- One of two upright plates that carry a pallet robot's frame; 800 a year, indoors.
- Datum: y from the drive axle, front negative; z from the floor.
- Load from an 80 x 12 mm rail, underside z 300: 2.2 kN at y −355, 1.35 kN at y 0 and 2.0 kN at y 380. Supports: a pivot boss with a 50 mm spigot at y −240, z 100, and castors at y 500.
- Two 6 mm cross plates at 374 to 380 each way, slotted from below up to z 174.
- A 76 mm motor passes through at y 0, z 100, and moves 15 mm up and down. The floor plate arches over it: inner faces y ±62 and z 156.
- End hatches rest on the wall by a ledge, underside z 170, reaching to y ±621.
- Square lugs at y ±(532 to 562), z 185 to 215; 8 mm cable bars at y ±455, z 226.
- Cables cross above z 222, and at y 126 to 324, z 56 to 160.

Everything this wall meets lies in one plane or crosses it squarely, so a flat 6 mm S235 plate, laser-cut and welded, does the job. The same plate serves left and right.

Slots 6.2 mm wide run from the top edge down to z 174. The cross plates drop in and stand square before welding. Notches take the lugs, and a 50.2 mm hole centres the pivot boss.

The motor arch is open at the bottom and follows the floor plate. The motor at its highest reaches z 153, 3 mm below the arch. Horns 35 mm deep at the root reach out to y ±616, with their tops at z 169.8, just under the hatch ledges.

The upper cable windows end at z 286 and have 12 mm corners. Between arch and window a strip 66 mm high remains. At mid-length it sees 3.78 kN × 240 mm − 2.2 kN × 355 mm = 126 N m, or 29 MPa without help from the rail. Shear adds 1.58 kN × 58 mm / 4356 mm³ = 21 MPa. S235 yields at 235 MPa.

CAD program (build123d, mm):

```python
"""Side wall. Drawn in the robot's y and z. The bulkheads drop into its two slots."""

from build123d import *

CLEARANCE = 40
LEDGE_Z, CEILING_Z = 172, 218  # the scan slot lies between them
DECK_Z = 322
DECK_T = 10
FRAME_TOP = DECK_Z - DECK_T
COVER_WALL = 3
SLOT_Y = 564
HATCH_T = 2
HORN_Y, HORN_H = 616, 35  # an end hatch rests with its ledge on two horns of the frame
WALL_T, PLATE_T, SLOT_PLAY = 6, 4, 0.2
WALL_HALF = SLOT_Y - HATCH_T
BULKHEAD_Y, BULKHEAD_T = 374, 6  # its inner face
LAP_Z = 174  # walls and bulkheads are halved together at this height
RAIL_T = 12
RAIL_Z = FRAME_TOP - RAIL_T
WINDOW_Z, WINDOW_TOP, WINDOW_R = 222, 286, 12  # cable windows
WALL_WINDOWS = ((-525, -400), (-350, -75), (-55, 125), (145, 350), (400, 525))
ARCH_HALF = 62
ARCH_Z = 156
LUG = 30
LUG_TOP = CEILING_Z - COVER_WALL
SHELF_WINDOW = (126, 324, 56, 160)
BAR_D = 8
BAR_Y = 455
CROSS_BAR_Z = WINDOW_Z + BAR_D / 2
WHEEL_D = 200
AXLE_Z = WHEEL_D / 2
PIVOT_Y = -240
BOSS_D = 55
SIDES = (1, -1)  # rear, front


def both_sides(half):
    """A closed outline from its half on +x."""
    return [*half, *[(-p[0], *p[1:]) for p in reversed(half)]]


def outline(points):
    """A face through corners (x, y) or (x, y, radius)."""
    flat = [p[:2] for p in points]
    area = sum(a[0] * b[1] - a[1] * b[0] for a, b in zip(flat, flat[1:] + flat[:1]))
    with BuildSketch(mode=Mode.PRIVATE) as sketch:
        Polygon(*(flat if area > 0 else flat[::-1]), align=None)
        for x, y, radius in (p for p in points if len(p) > 2 and p[2]):
            fillet(sketch.vertices().sort_by_distance((x, y, 0))[0], radius)
    return sketch.sketch


def window(x0, x1, y0, y1, radius):
    return outline([(x0, y0, radius), (x1, y0, radius), (x1, y1, radius), (x0, y1, radius)])


def holes(places, d, depth=None, on=Plane.XY):
    with Locations(on), Locations(*places):
        Hole(d / 2, depth)


lug_low, slot, rest = LUG_TOP - LUG, SLOT_PLAY / 2, LEDGE_Z - HATCH_T - SLOT_PLAY
horn = [(WALL_HALF, rest - HORN_H), (HORN_Y, rest - 10, 3), (HORN_Y, rest, 3), (WALL_HALF, rest)]
half = [(ARCH_HALF, ARCH_Z, PLATE_T), (ARCH_HALF, CLEARANCE), (WALL_HALF, CLEARANCE, 5), *horn, (WALL_HALF, lug_low), (WALL_HALF - LUG, lug_low),
        (WALL_HALF - LUG, LUG_TOP + SLOT_PLAY), (WALL_HALF, LUG_TOP + SLOT_PLAY), (WALL_HALF, RAIL_Z), (BULKHEAD_Y + BULKHEAD_T + slot, RAIL_Z),
        (BULKHEAD_Y + BULKHEAD_T + slot, LAP_Z), (BULKHEAD_Y - slot, LAP_Z), (BULKHEAD_Y - slot, RAIL_Z)]
with BuildPart() as wall:
    extrude(outline(both_sides(half)), WALL_T)
    for y0, y1 in WALL_WINDOWS:
        extrude(window(y0, y1, CROSS_BAR_Z if abs(y0) > BULKHEAD_Y else WINDOW_Z, WINDOW_TOP, WINDOW_R), WALL_T, mode=Mode.SUBTRACT)
    holes([(end * BAR_Y, CROSS_BAR_Z) for end in SIDES], BAR_D + SLOT_PLAY)
    extrude(window(-190, -100, 75, 150, 20), WALL_T, mode=Mode.SUBTRACT)
    extrude(window(*SHELF_WINDOW, WINDOW_R), WALL_T, mode=Mode.SUBTRACT)
    holes([(PIVOT_Y, AXLE_Z)], BOSS_D - 5 + SLOT_PLAY)

result = wall.part
```
